We need a part that carries a robot's wheel rim on its gear reducer, 2,000 a year.

Datum: the flat end of the reducer's output, with outboard positive.
- Output: a central bore of 20 mm, 4 deep, and three M8 threads on a 46 mm circle.
- Rim: aluminium, 98 mm bore, 129 outside. Its outboard face lies at +3, with six M5 threads on a 112 mm circle.
- The reducer's body fills the rim's bore behind the output.
- Torque: 32 Nm peak, both ways, with frequent reversals.
- The rim must run true to the output.
- Nothing may stand further out than +11, screw heads included, since the wheel passes close to racks.

Running true is the main demand, so both locating diameters are turned in one chucking. A 20 mm spigot, 3 long, enters the output's bore. A second, of 97.96 and also 3 long, centres the rim and sets its face at +3.

The material is 6061-T6. The flange is 128 across and 5 thick, and a raised boss of 96 adds 1 mm in the middle. With the spigot, that makes 9 mm under the three M8 screws, so their countersinks, about 4.5 deep, leave as much again beneath. The outermost face lies at +9, and all nine screws are countersunk.

Torque passes by clamping. At the peak, 32 Nm on a 23 mm radius asks 460 N of each M8 joint, and on 56 mm it asks 95 N of each M5, both small for tightened screws. The holes are drilled in a jig after turning.

The part in build123d (millimetres):

```python
"""Wheel disc. z = 0 is the flange's seat on the rim, 3 mm outboard of the output's flat end; +z points outboard."""

from math import cos, radians, sin, tan
from build123d import *

X = Vector(1, 0, 0)
Z = Vector(0, 0, 1)
CLEAR = {3: 3.4, 4: 4.5, 5: 5.5, 6: 6.6, 8: 9.0}
LEAD_IN = 0.5
FIT = 0.04  # comes off the spigot that centres the rim
PILOT_FIT = 0.02


def polar(r, degrees):
    return r * cos(radians(degrees)), r * sin(radians(degrees))


def bolt_circle(d, count, start=0):
    return [polar(d / 2, start + 360 * k / count) for k in range(count)]


RIM_BORE = 98
DISC_D, DISC_T, DISC_BOSS_D, DISC_BOSS, DISC_SPIGOT = 128, 5, 96, 1, 3
HUB_SCREWS, RIM_SCREWS = bolt_circle(46, 3, 60), bolt_circle(112, 6, 30)
HUB_PILOT_D = 20


def facing(at, z, x=None):
    """The place of a piece whose own z points along z."""
    z = Vector(z)
    return Location(Plane(origin=at, z_dir=z, x_dir=x or (X if abs(z.X) < 1e-6 else Z.cross(z))))


def hole(at, along, d, depth, through=True, **more):
    return dict(at=Vector(at), along=Vector(along), d=d, depth=depth, through=through, **more)


def sunk(at, along, size, depth):
    """For an ISO 10642 head."""
    return hole(at, along, CLEAR[size], depth, sink=round(2.24 * size, 2))


def turned(points):
    """The solid that (radius, z) points sweep about z."""
    with BuildPart() as part:
        with BuildSketch(Plane.XZ):
            Polygon(*points, align=None)
        revolve(axis=Axis.Z)
    return part.part


def drill(holes):
    """Cuts the holes into the part that is being built."""
    cutters = []
    for h in holes:
        r = h["d"] / 2
        mouth = h.get("tap", h["d"]) / 2
        side = [(h["sink"] / 2, 0), (mouth, h["sink"] / 2 - mouth)] if "sink" in h else [(mouth, 0)]
        if "counterbore" in h:
            d, depth = h["counterbore"]
            side = [(d / 2, 0), (d / 2, depth), (r, depth)]
        if h["through"]:
            side += [(mouth, h["depth"]), (0, h["depth"])]
        else:
            side += [(mouth, h["thread"]), (r, h["thread"])] if "tap" in h else []
            side += [(r, h["depth"]), (0, h["depth"] + r / tan(radians(59)))]
        cutters.append(facing(h["at"], h["along"]) * turned([(0, 0), *side]))
    add(cutters, mode=Mode.SUBTRACT)


DISC_HOLES = [sunk((*p, DISC_T + DISC_BOSS), -Z, 8, DISC_T + DISC_BOSS + DISC_SPIGOT) for p in HUB_SCREWS] + [sunk((*p, DISC_T), -Z, 5, DISC_T) for p in RIM_SCREWS]


def stepped(z, way, *steps, lead=LEAD_IN):
    """The outline of a shaft's end from its face at z: each (diameter, length) begins with a lead-in."""
    points = []
    for d, length in steps:
        points += [(d / 2 - lead, z), (d / 2, z + way * lead), (d / 2, z + way * length)]
        z += way * length
    return points


DISC_BACK = stepped(-2 * DISC_SPIGOT, 1, (HUB_PILOT_D - PILOT_FIT, DISC_SPIGOT), (RIM_BORE - FIT, DISC_SPIGOT), (DISC_D, DISC_T - 1))
DISC_FACE = stepped(DISC_T + DISC_BOSS, -1, (DISC_BOSS_D, DISC_BOSS), (DISC_D, 1))

with BuildPart() as disc:
    add(turned([(0, DISC_BACK[0][1]), *DISC_BACK[:-1], *DISC_FACE[-2::-1], (0, DISC_FACE[0][1])]))
    drill(DISC_HOLES)

result = disc.part
```
